- Passes about 15 W from a cryopump's radiation shield into cold helium at 80 K, and joins two steel cylinders.
- Datum: the upper end of the lower cylinder, on the axis. That tube is 48 mm outside, 45 mm bore. The upper one, 24 mm outside and 22 mm bore, starts at +5 mm. Both are joined helium-tight.
- Cold gas sweeps the lower tube's last 26 mm.
- The shield's floor rests at +11 mm over indium foil. It has a 46 mm centre hole and six M3 screws on 54 mm.
- A 1.8 mm sensor lead must pass under the shield, midway between two screws, and stay when the shield is lifted.
- At service a displacer enters from below, up to 6 mm aside. Its 30° nose is 15.2 mm across at the tip.
- The vessel's 64 mm bore is lowered over the station.
- Helium inside at 25 bar at most, vacuum outside. 300 a year.

Heat must cross from shield to gas with little loss, so the station is OFHC copper, turned in one piece with both braze sockets.

A 26 mm skirt grips the lower tube and takes in π x 45 x 26 = 3,680 mm² of its wall. Through 1.5 mm of steel at 8 W/mK, 15 W then costs 0.8 K.

The rim is 62 mm across, the most that passes the 64 mm bore with 1 mm to spare all round. Its six M3 threads are blind, 7.2 mm deep.

The lead's groove is 2.5 mm wide and 3 mm deep, so the lead lies below the foil. It starts inside the shield's hole, 2.7 mm clear of the upper braze socket. At the rim its rounded floor curves down, so no edge cuts the lead.

Underneath, the mouth widens from 22 to 27.8 mm at 30°. A 15.2 mm tip still enters it when 6 mm aside: 7.6 + 6 = 13.6 mm, against a radius of 13.9 mm.

CAD program (OpenSCAD, mm):

```openscad
// First station.

$fn = 96;
eps = 0.01;

PITCH_M3 = 0.5;
BRAZE = 0.1;
LEAD_SLOPE = tan(30);

function on_circle(d, count, start = 0) =
    [for (i = [0 : count - 1]) let (a = start + 360 * i / count) d / 2 * [cos(a), sin(a)]];

TUBE_1 = 48;
BORE_2 = 22;
TUBE_2 = 24;
TAPER_L = 5;
TAPER = 2 * TAPER_L * LEAD_SLOPE;
STATION_1_D = 62;
STATION_1_T = 11;
SHIELD_SCREWS = on_circle(54, 6);
SKIRT_1_D = TUBE_1 + 6;
SKIRT_1_L = 26;
GROOVE_W = 2.5;
GROOVE_DEPTH = 3;
GROOVE_START = 16;
GROOVE_END = 28;
RUN_OUT_R = 5.5;
RUN_OUT_ARC = 50;

// Revolves an outline of [diameter, z].
module turned(outline) {
    rotate_extrude()
        polygon([for (p = outline) [p[0] / 2, p[1]]]);
}

// A hole down from the origin.
module drilled(d, depth) {
    translate([0, 0, -depth])
        cylinder(d = d, h = depth + eps);
}

module tapped(m, pitch, depth) {
    drilled(m, depth);
    drilled(m - pitch, depth + 2.5 * pitch);
}

// The groove's section, upright, with the centre of its round floor at the origin.
module groove_section() {
    hull() {
        circle(d = GROOVE_W);
        translate([0, 2 * GROOVE_DEPTH])
            circle(d = GROOVE_W);
    }
}

// The lead groove, whose round floor falls away at the rim.
module lead_groove() {
    z = STATION_1_T - GROOVE_DEPTH + GROOVE_W / 2;

    // round inner end
    translate([0, GROOVE_START, z])
        rotate_extrude()
            intersection() {
                groove_section();
                translate([0, -GROOVE_W])
                    square([GROOVE_W, 4 * GROOVE_DEPTH]);
            }

    // straight run
    translate([0, GROOVE_END + eps, z])
        rotate([90, 0, 0])
            linear_extrude(GROOVE_END - GROOVE_START + eps)
                groove_section();

    // run-out
    translate([0, GROOVE_END, z - RUN_OUT_R])
        rotate([90, 0, 90])
            rotate([0, 0, 90 - RUN_OUT_ARC])
                rotate_extrude(angle = RUN_OUT_ARC)
                    translate([RUN_OUT_R, 0])
                        rotate(-90)
                            groove_section();
}

difference() {
    turned([
        [TUBE_1 + BRAZE, -SKIRT_1_L],
        [SKIRT_1_D, -SKIRT_1_L],
        [SKIRT_1_D, 1],
        [STATION_1_D, 1],
        [STATION_1_D, STATION_1_T],
        [TUBE_2 + BRAZE, STATION_1_T],
        [TUBE_2 + BRAZE, TAPER_L],
        [BORE_2, TAPER_L],
        [BORE_2 + TAPER, 0],
        [TUBE_1 + BRAZE, 0]
    ]);
    for (p = SHIELD_SCREWS)
        translate([p[0], p[1], STATION_1_T])
            tapped(3, PITCH_M3, 7.2);
    lead_groove();
}
```
